Design the shaft that turns both flippers of a throwable robot together. All positions are from its middle.

It runs in 14 mm polymer bushes at ±66.5 to ±76.5 and ±108 to ±118 mm. A lip seal on each side, at ±63.5 to ±66.5, has a free lip of 13.75 mm. Bushes and seals are pushed on over the shaft's ends after it is in place, and the lips must not be cut.

Each flipper hub has a 14 mm round seat that ends at ±124, then a broached 10 mm square to ±130.5. An M5 screw and washer in the shaft's end draw the hub tight. A clutch hub is pinned across the shaft at +55 by a 4 mm shoulder screw. A sensor collar is located at -59.9 by a 2 mm dog point. Both screws go in from the same side, square to a flat of each hub's square.

The clutch slips at 18 N m, and one flipper may take all of it. A landing on the side bends the shaft with about 50 N m. Weight counts; 300 a year.

Bending governs: 50 N m on a 14 mm round is 50,000 / 269 = 186 MPa. Aluminium 7075-T6 yields at 503, so it does the job at about a third of steel's weight. The shaft is turned to 260.4 mm and hard anodised, as it runs in polymer bushes.

The ends decide whether the seals survive. Each square is 9.9 mm across its flats, with its corners turned down to 13 mm, so it passes the 13.75 mm lips untouched. A 20 degree cone then opens them gently to 14 mm. Both cross holes lie inboard of the seals, so no lip slides over them.

With all 18 N m on one square, its shear stress is about 94 MPa with the M5 hole allowed for, against some 290 at yield. The end screw clamps the hub against the square's shoulder, so the 0.1 mm of play doesn't rattle, though a hard reversal can still use it. The shaft stops 0.3 mm short of the hub's face, so that the washer presses on the hub.

CAD program (OpenSCAD, mm):

```openscad
// Flipper shaft. Bushes and seals go on over its ends, so the seals' lips meet only a cone and the plain shaft; both cross holes lie further in.

$fn = 96;
eps = 0.01;

SIDES = [1, -1];  // left, right
PITCH = 0.8;  // of the end screw
FLAT_PLAY = 0.1;  // off a milled square in its broached hub; the end screw clamps the hub endways
LEAD = 0.5;
END_THREAD = 10;
END_SCREW = 5;
SIDE_X = 72;
AXLE_WALL = 9;
THICK_X = SIDE_X - AXLE_WALL;
NOSE_L = 46.5;
SHAFT_D = 14;  // of 7075: it yields at 135 N m, and a flipper's plate bends before it passes on 60
SQUARE = 10;
SQUARE_D = 13;
SEAL_LEAD = 20;
THRUST_WASHER = [14.2, 26, 1];  // a blow on a flipper's root goes from its hub through this washer into the housing of the bushes
END_PLAY = 0.3;
ROOM_X = THICK_X - 2 * END_PLAY;  // where the clutch and the collar end
PIN_X = 55;
PIN = [4, 20];
COLLAR = [22, 5];
DOG = [2, 1.5];
ROOT_HUB_X = SIDE_X + NOSE_L + END_PLAY + THRUST_WASHER[2];
ROOT_SOCKET = 4.2;  // depth of the round seat ahead of the square
ROOT_HUB_L = 10.7;  // length of the flipper hub

SHAFT_END_X = ROOT_HUB_X + ROOT_HUB_L - 0.3;
SQUARE_X = ROOT_HUB_X + ROOT_SOCKET;
DOG_X = COLLAR[1] / 2 - ROOM_X;


// The half section through [diameter, z] points, revolved about Z.
module spun(points) {
    rotate_extrude()
        polygon([for (p = points) [p[0] / 2, p[1]]]);
}

// Blind tapped hole, drilled two pitches deeper than the thread.
module tapped(d, pitch, depth) {
    core = d - pitch;
    end = depth + 2 * pitch;
    spun([[0, eps], [d, eps], [d, -depth], [core, -depth], [core, -end], [0, -end]]);
}

// Plain hole or counterbore, down from z = 0.
module bored(d, depth) {
    translate([0, 0, -depth])
        cylinder(d = d, h = depth + eps);
}

// 90 degree countersink or lead-in at the mouth of a hole.
module sunk(d, mouth) {
    depth = (mouth - d) / 2;
    translate([0, 0, -depth])
        cylinder(r1 = d / 2, r2 = mouth / 2 + eps, h = depth + eps);
}

// Puts a cutter on the shaft's skin at z, facing away from the axis, toward +y or -y.
module radial(z, s = 1) {
    translate([0, s * SHAFT_D / 2, z])
        rotate([-90 * s, 0, 0])
            children();
}

module shaft_blank() {
    half = [
        [SHAFT_D, SQUARE_X - (SHAFT_D - SQUARE_D) / 2 / tan(SEAL_LEAD)],
        [SQUARE_D, SQUARE_X],
        [SQUARE_D, SHAFT_END_X - LEAD],
        [SQUARE_D - 2 * LEAD, SHAFT_END_X],
        [0, SHAFT_END_X]
    ];
    spun(concat([for (i = [len(half) - 1 : -1 : 0]) [half[i][0], -half[i][1]]], half));
}

// What is milled away around the square, down from the shaft's end.
module square_cut() {
    depth = SHAFT_END_X - SQUARE_X;
    translate([0, 0, -depth])
        linear_extrude(height = depth + eps)
            difference() {
                circle(r = SHAFT_D);
                square(SQUARE - FLAT_PLAY, center = true);
            }
}

difference() {
    shaft_blank();

    for (s = SIDES)
        rotate([s > 0 ? 0 : 180, 0, 0])
            translate([0, 0, SHAFT_END_X]) {
                square_cut();
                tapped(END_SCREW, PITCH, END_THREAD);
            }

    radial(PIN_X) bored(PIN[0], SHAFT_D + eps);
    radial(DOG_X) {
        bored(DOG[0] + 0.1, DOG[1]);
        sunk(DOG[0] + 0.1, DOG[0] + 0.7);
    }
    for (s = SIDES)  // lead-ins for the pin
        radial(PIN_X, s) sunk(PIN[0], PIN[0] + 2 * LEAD);
}
```
